The safety scanner at the front of a low vehicle needs a roof against falling goods and hands. Measured from the scanner's axis and underside, its head is 76 mm across and ends 122 mm up. The flat back of its body is 52 mm behind the axis, with two M5 threads 50 mm apart, 22 mm up. The scanner sees 270°, so only the 90° straight behind it may be blocked. A load plate turns overhead, 153 mm up. A push of 50 N down on the roof's front edge must not bring it onto the head. It shows, so it should look finished. Indoor use; 200 a year.

The only place for a support is the blind sector behind the head, so the guard is a single bent piece: a wall screwed to the scanner's back and a roof reaching forward. It is laser-cut from 4 mm 5052 aluminium, bent once and powder coated.

The wall is 76 mm wide. Seen from the axis it covers atan(38/52) = 36° to each side, inside the 45° allowed.

The roof is a 120 mm disc centred on the scanner, so it covers the 76 mm head all round. Its underside is 126 mm up, 4 mm over the head, and its top at 130 mm stays 23 mm under the load plate.

With 50 N on the front edge the bend sees 50 × 0.114 = 5.7 N m, or 28 MPa. Wall and roof together give about 2 mm over the head's front, half of the gap. That stiffness, not strength, sets the 4 mm.

CAD program (build123d, mm):

```python
"""Lidar guard.

Drawn where it stands on the vehicle: z = 0 is the floor and -y the front. The scanner's axis is at x = 0, y = -488, and its underside at z = 110.
"""

from build123d import *

LIDAR_Y = -488
GUARD_D = 120
GUARD_W = 76
GUARD_BACK = 56
GUARD_T = 4
GUARD_TOP = 240
GUARD_SCREWS = 50
GUARD_SCREW_Z = 132
CLEAR = {3: 3.4, 4: 4.5, 5: 5.5, 6: 6.6, 8: 9, 10: 11}
DOWN = (Align.CENTER, Align.CENTER, Align.MAX)
CUT = Mode.SUBTRACT


def facing(origin, z_dir, x_dir=(0, 0, 1)):
    return Plane(origin, x_dir, z_dir).location


def holes(places, d, depth):
    """Holes from each place into the piece in hand."""
    with Locations(*places):
        Cylinder(d / 2, depth, align=DOWN, mode=CUT)


def bent(line, t, r, plane=Plane.XZ):
    """The section of a bent strip: t thick to the left of the line, with inside radius r."""
    points = [Vector(p) for p in line]
    lefts = [Vector(0, 0, 1).cross(b - a).normalized() for a, b in zip(points, points[1:])]
    others = [p + (m + n) * (t / (1 + m.dot(n))) for p, m, n in zip(points, [lefts[0], *lefts], [*lefts, lefts[-1]])]
    face = Face(Wire.make_polygon(points + others[::-1]))
    for k in range(1, len(points) - 1):
        inside, outside = (others[k], points[k]) if lefts[k - 1].cross(lefts[k]).Z > 0 else (points[k], others[k])
        for corner, radius in ((inside, r), (outside, r + t)):
            face = face.fillet_2d(radius, [face.vertices().sort_by_distance(corner)[0]])
    return plane * face


def guard_outline(grow=0):
    with BuildSketch() as outline:
        with Locations((0, LIDAR_Y)):
            Circle(GUARD_D / 2 + grow)
        split(bisect_by=Plane((0, LIDAR_Y + GUARD_BACK - 10, 0), z_dir=(0, -1, 0)))
        with Locations((0, LIDAR_Y + (GUARD_BACK + grow) / 2)):
            if grow:
                RectangleRounded(GUARD_W + 4 * grow + 2, GUARD_BACK + grow, 4)
            else:
                Rectangle(GUARD_W, GUARD_BACK)
    return outline.sketch


back = LIDAR_Y + GUARD_BACK
with BuildPart() as guard:
    line = [(back, GUARD_SCREW_Z - 12), (back, GUARD_TOP), (LIDAR_Y - GUARD_D, GUARD_TOP)]
    extrude(bent(line, GUARD_T, 5, Plane.YZ), GUARD_D, both=True)
    extrude(guard_outline(), GUARD_TOP, mode=Mode.INTERSECT)
    holes([facing((s * GUARD_SCREWS / 2, back, GUARD_SCREW_Z), (0, 1, 0)) for s in (-1, 1)], CLEAR[5], GUARD_T)

result = guard.part
```
